- First gear of a servo's reduction, fixed on the motor shaft. It turns at 19,000 rpm and passes 4.5 mN m at stall.
- Heights are from the motor's front face.
- Shaft: 1.5 mm, with eight knurl ridges 1.6 mm across.
- Mating wheel: plastic, 47 teeth, module 0.3, pressure angle 20 degrees, profile shift -0.4, 8.55 mm away. It lies at 1.3 to 2.5 mm and can float up by 0.2. Its teeth are thinned by 0.07 mm, which gives the pair its backlash, and its tips are cut 0.03 mm short.
- Room: from the motor's boss at 0.9 mm to a ceiling at 3.2 mm. It goes in with the motor through a 5.05 mm hole.
- The shop cuts module 0.3 at the finest.
- 50,000 a year.

At 8.55 mm centres and module 0.3 the two gears share 57 teeth, which leaves ten for this one. Unshifted, ten teeth at 20 degrees would be deeply undercut. A shift of +0.4 removes nearly all of that and matches the wheel's -0.4. The tips are then 3.84 mm across and pass the 5.05 mm hole.

I use free-cutting brass: turned, drilled and parted from bar, then hobbed on the bore, so that the teeth run true to the shaft at 19,000 rpm. The bore is 1.5 mm and the shaft's ridges bite into it. About 0.5 mm of metal remains between bore and tooth roots.

It is 1.8 mm long. With 0.15 mm chamfers at both ends, full teeth still cover the 1.2 mm wheel at either end of its float. A chamfer in the bore starts the press.

CAD program (build123d, mm):

```python
"""Motor pinion. Its lower end is on z = 0, which sits 1.1 mm above the motor's front face."""

import math
from collections import namedtuple
from build123d import *

Stage = namedtuple("Stage", "module pinion wheel face shift pressure_angle backlash root_gap")
STAGE_1 = Stage(0.3, 10, 47, 1.2, 0.4, 20, 0.07, 0.3)  # the finest module that the hob cuts
STAGE_2 = Stage(0.3, 12, 48, 1.9, 0.3, 25, 0.06, 0.25)
FAST_STAGES = (STAGE_1, STAGE_2)
TIP_RELIEF, WHEEL_1_RELIEF = 0.08, 0.1  # in modules: off the tips of the later, moulded pinions, and off those of this pinion's mating wheel
MOTOR_SHAFT_D = 1.5
PINION_L = 1.8
PINION_CHAMFER = 0.15
PINION_D = STAGE_1.module * (STAGE_1.pinion + 2 + 2 * STAGE_1.shift)


def disc(d, z, *places):
    """Circles at the height z."""
    with BuildSketch(Plane.XY.offset(z)) as sketch:
        with Locations(*places or [(0, 0)]):
            Circle(d / 2)
    return sketch.sketch


def toothed(stage, teeth, shift, z, thinning, addendum, dedendum):
    """An involute gear's outline; each root is one arc that runs smoothly into both flanks. Its first tooth points along +x."""
    module, pressure, step = stage.module, math.radians(stage.pressure_angle), 2 * math.pi / teeth
    pitch_r = module * teeth / 2
    base_r = pitch_r * math.cos(pressure)
    tip_r, root_r = pitch_r + module * (addendum + shift), pitch_r - module * (dedendum - shift)
    involute = lambda angle: math.tan(angle) - angle
    slope = lambda r: math.acos(min(base_r / r, 1))
    half = lambda r: (math.pi / 2 + 2 * shift * math.tan(pressure) - thinning / module) / teeth + involute(pressure) - involute(slope(r))
    polar = lambda r, angle: (r * math.cos(angle), r * math.sin(angle))
    foot_r = pitch_r
    for _ in range(12):  # the foot of the flank, from which a tangent arc just reaches the root circle
        gap = step / 2 - half(foot_r)
        foot_r = max(base_r, root_r / (math.cos(gap) - math.sin(gap) * math.tan(math.pi / 4 - (slope(foot_r) + gap) / 2)))
    radii = [foot_r + (tip_r - foot_r) * (k / 4) ** 1.5 for k in range(5)]
    with BuildLine() as tooth:
        rising = Spline(*[polar(r, -half(r)) for r in radii])
        falling = Spline(*[polar(r, half(r)) for r in reversed(radii)])
        ThreePointArc(rising @ 1, (tip_r, 0), falling @ 0)
        ThreePointArc(falling @ 1, polar(root_r, step / 2), polar(foot_r, step - half(foot_r)))
    with BuildSketch(Plane.XY.offset(z)) as sketch:
        make_face([edge.rotate(Axis.Z, 360 * k / teeth) for k in range(teeth) for edge in tooth.edges()])
    return sketch.sketch


def tip_reliefs(stage):
    """What comes off the pinion's tips and off the wheel's."""
    return (0, WHEEL_1_RELIEF) if stage is STAGE_1 else (TIP_RELIEF, 0)


def pinion(stage, z):
    own, mate = tip_reliefs(stage)
    thinning = 0 if stage in FAST_STAGES else stage.backlash
    return toothed(stage, stage.pinion, stage.shift, z, thinning, 1 - own, 1 + stage.root_gap - mate)


with BuildPart() as gear:
    extrude(pinion(STAGE_1, 0), PINION_L)
    extrude(disc(MOTOR_SHAFT_D, 0), PINION_L, mode=Mode.SUBTRACT)
    with BuildSketch(Plane.XZ):
        with Locations((PINION_D / 2, 0), (PINION_D / 2, PINION_L), (MOTOR_SHAFT_D / 2, 0)):
            RegularPolygon(PINION_CHAMFER, 4)
    revolve(axis=Axis.Z, mode=Mode.SUBTRACT)

result = gear.part
```
